Small three-jaw air grippers lift turned steel sleeves out of a tray, and each jaw needs a finger, 36,000 a year in all. From the gripper's axis, and down from the jaw's flat underside, the open jaw reaches from 12 to 33 mm, is 8 mm wide, has M3 threads at 23 and 29.5 mm and moves 3 mm inward with up to 50 N. The sleeve is 22 mm across, its top lies 20 mm down and only its upper 8 mm may be gripped, while its neighbours stand just as high on a 42 mm grid, all wet with coolant and chips.

The nearest neighbour's side is 42 − 11 = 31 mm from the axis, but the jaw's screws lie almost as far out. So the finger is an L: a 7 mm foot under the jaw, well above the sleeves, and a slim blade that goes down beside the one being picked.

Open, the blade's flat inner face stands at 13 mm, 2 mm clear of the sleeve, and 1 mm of stroke is left after it grips. The blade ends 28 mm down; its last 2 mm slope back to lead it over the sleeve. It stays within 18.5 mm of the axis.

It tapers from 5.5 mm at the root to 3 mm at the tip. With 50 N at the lowest contact, 19 mm below the root, bending is 950 / 40 = 24 MPa, and the blade gives about 0.02 mm. A 1.6 mm fillet eases the root.

One outline, 8 mm wide, is milled on its side from 7075-T6 bar and hard anodised against wear.

CAD program (CadQuery, mm):

```python
"""Finger, with its jaw open. x runs out from the gripper's axis; z = 0 is the gripper's mounting face, so the jaw's underside lies at z = -34."""

import cadquery as cq

CLEARANCE = {2.5: 2.9, 3: 3.4, 4: 4.5, 5: 5.5, 6: 6.6, 8: 9, 10: 11}

high = 32
jaw = (12, 33, 8)

top = -high - 2
foot = 7
tip = (13, 18.5)
length = 28
tail = 2
corner = 0.8
root_radius = 1.6
screw_size = 3
screws = [(x, 0) for x in (23, 29.5)]


def finger_outline():
    end = jaw[1]
    return cq.Workplane("XZ").polyline([
        (tip[0], top),
        (tip[0], top - length + 2),
        (tip[0] + 1, top - length),
        (tip[1] - 1.5, top - length),
        (tip[1], top - foot),
        (end, top - foot),
        (end + tail, top - 3),
        (end + tail, top),
    ]).close()


def make_finger():
    root = cq.selectors.NearestToPointSelector((tip[1], 0, top - foot))
    corners = cq.selectors.ParallelDirSelector(cq.Vector(0, 1, 0)) - root
    return (
        finger_outline()
        .extrude(jaw[2] / 2, both=True)
        .edges(corners).fillet(corner)
        .edges(root).fillet(root_radius)
        .faces(">Z").workplane(origin=(0, 0, top))
        .pushPoints(screws)
        .hole(CLEARANCE[screw_size])
    )


result = make_finger()
```
